Six of these carry a small walking robot on a smooth lab floor; we need 30 a year.

Datum: the joint between two hard parts inside, on the leg's axis, up positive.
- Above the datum is a neck 15 mm across, bare for 11 mm. Below it is a plug head, also 15 mm across and 9 long, with a flat 6 mm from the axis.
- An air line, 2.5 mm outside, enters the plug square to the axis at −5, a quarter turn from the flat. It is fitted after the foot.
- The leg breathes out round that line: at least 1.5 mm² must stay open.
- Each foot carries about 1.6 N. The leg leans 37° or so from upright, and the lean changes as it walks.
- No hard part may touch the floor.
- The foot comes off by hand to reach the plug, and goes back on without glue.

Because the lean keeps changing, the sole is a hemisphere, 21 mm across. The leg rolls on it, and the dome's centre stays 10.5 mm over the floor at any angle. Under the plug there are 7.5 mm of rubber on the axis, and at a lean of 37° the plug's edge still clears the floor by about 4 mm.

It holds by stretch alone. The socket is 14.1 mm across on 15 mm parts, and takes 7 mm of the neck and the whole plug head. A firm silicone, about Shore 50 A, gives grip there and keeps the dome's shape. A 1 mm lead-in at the rim starts it over the plug, and the rim is 22 mm across.

The socket's lower part has the plug's flat, so the side hole always meets the air inlet. That hole is 3 mm across round a 2.5 mm line, which leaves π/4 × (3² − 2.5²) = 2.2 mm² for the leg to breathe.

The mould parts at the rim, with a stepped core for the socket and one side pin for the hole.

The model, in OpenSCAD:

```openscad
// Foot.

$fn = 96;

FOOT_AT = 112;
TOE_AT = 125;
NECK_D = 15;
FOOT_D = 21;
FOOT_RIM_D = 22;
AIR_PORT_AT = 124;
MUSCLE = 90;  // with TOP_HEAD_AT, SHANK and PILOT, this only adds up to BOTTOM_HEAD_AT, the brief's datum
TOP_HEAD_AT = 11;
SHANK = 8;
PORTED_HEAD = 9;
PILOT = 2;
HEAD_FLAT = 6;  // turns the foot's hole to the plug's barb
AIR_PORT_D = 3;  // the foot's hole leads the air line straight onto the barb; it is left unglued, as the vent's mouth
GRIP = 0.94;  // the socket's width over the neck's: the foot is stretched on and holds by that alone, so that it comes off by hand
LEAD_IN = 0.5;
PILOT_AT = TOP_HEAD_AT + 2 * SHANK + MUSCLE;
BOTTOM_HEAD_AT = PILOT_AT + PILOT;

eps = 0.01;
top = TOE_AT - FOOT_AT;

// The neck's round socket, and below its floor the head's, with one flat on its +y side.
module socket() {
    floor_z = TOE_AT - BOTTOM_HEAD_AT;
    bottom = floor_z - PORTED_HEAD;
    bore = GRIP * NECK_D / 2;
    difference() {
        rotate_extrude()
            polygon([
                [0, bottom],
                [bore, bottom],
                [bore, top - 2 * LEAD_IN],
                [bore + 2 * LEAD_IN, top],
                [bore + 2 * LEAD_IN, top + eps],
                [0, top + eps]
            ]);
        translate([-FOOT_D / 2, HEAD_FLAT, bottom - eps])
            cube([FOOT_D, FOOT_D, PORTED_HEAD + eps]);
    }
}

// Along x from the foot's axis: the air line's hole, with a lead-in at the skin.
module air_port(length) {
    bore = AIR_PORT_D / 2;
    mouth = FOOT_D / 2 - LEAD_IN;
    translate([0, 0, TOE_AT - AIR_PORT_AT])
        rotate([0, 90, 0])
            rotate_extrude()
                polygon([
                    [0, 0],
                    [bore, 0],
                    [bore, mouth - LEAD_IN],
                    [bore + LEAD_IN, mouth],
                    [bore + LEAD_IN, length],
                    [0, length]
                ]);
}

// About the centre of its dome.
module foot_blank() {
    steps = $fn / 4;
    dome = [for (i = [0 : steps]) let (a = -90 + 90 * i / steps) FOOT_D / 2 * [cos(a), sin(a)]];
    difference() {
        rotate_extrude()
            polygon(concat(dome, [[FOOT_RIM_D / 2, top], [0, top]]));
        socket();
    }
}

difference() {
    foot_blank();
    air_port(FOOT_D);
}
```
